In our vibratory bowl feeder, parts leave the bowl over its rim and travel round its outside to the discharge. Please design the floor that carries them. Datum is the bowl's axis and seat; angles run anticlockwise, the way the parts travel.

- Bowl wall: outside radius 193.5 mm.
- Parts arrive at 333°, 112 mm high, on a floor that reaches out to radius 231. It is level across, and falls at about 9.5° along the travel.
- The flare, a 3 mm wall that leans outward, stands on your floor from 333° to 357°. Its inner foot moves out from radius 231 to 245.
- A wall of outside radius 269 stands on your floor from 357° round to 173°.
- A guide leaves the bowl wall at 138°; its face reaches radius 212 at 207°. By there only one row may remain, and any second row must drop into the pan below.
- The discharge floor begins at 207°, 82 mm high.

Parts are 10 to 16 mm wide. The bowl twists 0.2° each way, 120 times a second, and is wiped daily with water. We need 60 a year.

Parts must come round 234° without sticking, and lose their second row at the end. I use 2 mm 304 sheet, laser cut and pressed to shape, because it is wiped wet and is welded to the bowl.

- **Fall:** 29 mm over 866 mm of path at radius 212, about 1.9°. It ends 83 mm high there, so the parts step down onto the discharge.
- **Bank:** 7° toward the bowl wall, so parts lie against it before the guide takes them. The bank builds up between 333° and 357°, since the arriving floor is level across.
- **Edge:** it follows the outer wall to 173°, then draws in to radius 224. With the guide at 212, that leaves a 12 mm ledge. A 16 mm part has its centre 8 mm out and stays. A second row of 10 mm parts has its centres 15 mm out and falls.
- **Thickness:** a 75 mm strip held along one edge rings at about 0.16 x 5050 m/s x 2 mm / (75 mm)² = 290 Hz. The outer wall's mass lowers that somewhat. The flare is heavier: at 357° each mm of its length weighs 0.9 g, centred 63 mm out, where a mm of strip has a stiffness of 3 x 200,000 x 0.67 / 63³ = 1.6 N/mm. That gives √(1600 / 0.0009) / 2π = 210 Hz, and about 170 Hz with the strip's own mass, not counting the flare's stiffness, which raises it. The drive runs at 120.

The model, in build123d:

```python
"""Outer track."""

from math import cos, radians, sin, tan
from build123d import *

SEAM = 0.1
BOWL_R = 190.5
BAND_T = 3
BAND_R = BOWL_R + BAND_T
RING_T = 12
FLOOR_T = 3
FLOOR_Z = RING_T + FLOOR_T
TRACK_T = 2
TRACK_PITCH = 60
SECTOR = 90
SECTORS = 8
JOINT_STEP = 0.5  # floors and walls step away from the parts at their joints
TRACK_Z = FLOOR_Z - JOINT_STEP - TRACK_T
TRACK_TOP = TRACK_Z + TRACK_T + TRACK_PITCH * SECTOR * SECTORS / 360
CROSS_END = 333
CROSS_DROP = 22.5
FLARE_FOOT = 231
TAIL_END = 357
OUTER_R = 269
OUTER_END = 567
OUTER_DROP = 29
OUTER_WALL_END = 533
BANK, BANK_R = 7, 212  # the outside track leans toward the bowl wall, about this radius
LEDGE_FROM, LEDGE_R = 558, 224  # 12 wide at its end: one file of parts that are 10 to 16 wide


def polar(radius, angle):
    return radius * cos(radians(angle)), radius * sin(radians(angle))


def spiral(start, end, section):
    """Sections for a loft round the bowl's axis; section(angle) gives the corners as (radius, height)."""
    steps = max(round((end - start) / 4), 3)
    angles = [start + (end - start) * k / steps for k in range(steps + 1)]
    return [Face(Wire.make_polygon([(*polar(r, angle), z) for r, z in section(angle)])) for angle in angles]


def strip(inner, outer, low, high):
    return [(inner, low), (outer, low), (outer, high), (inner, high)]


def blend(angle, start, end):
    """Goes smoothly from 0 at start to 1 at end."""
    share = min(max((angle - start) / (end - start), 0), 1)
    return share * share * (3 - 2 * share)


def outer_z(angle, radius):
    """The outside track falls evenly, and takes on its bank from CROSS_END to TAIL_END."""
    fall = OUTER_DROP * (angle - CROSS_END) / (OUTER_END - CROSS_END)
    return TRACK_TOP - CROSS_DROP - fall + (radius - BANK_R) * tan(radians(BANK)) * blend(angle, CROSS_END, TAIL_END)


def outer_edge(angle):
    """The outside track widens behind the flare, runs round the back and narrows to the selector ledge."""
    entry = FLARE_FOOT + BAND_T + 2
    return entry + (OUTER_R - entry) * blend(angle, CROSS_END, TAIL_END) + (LEDGE_R - OUTER_R) * blend(angle, OUTER_WALL_END, LEDGE_FROM)


def outer_track_section(a):
    return [(r, outer_z(a, r) + z) for r, z in strip(BAND_R + SEAM, outer_edge(a), -TRACK_T, 0)]


with BuildPart() as part:
    loft(spiral(CROSS_END, OUTER_END, outer_track_section))

result = part.part
```
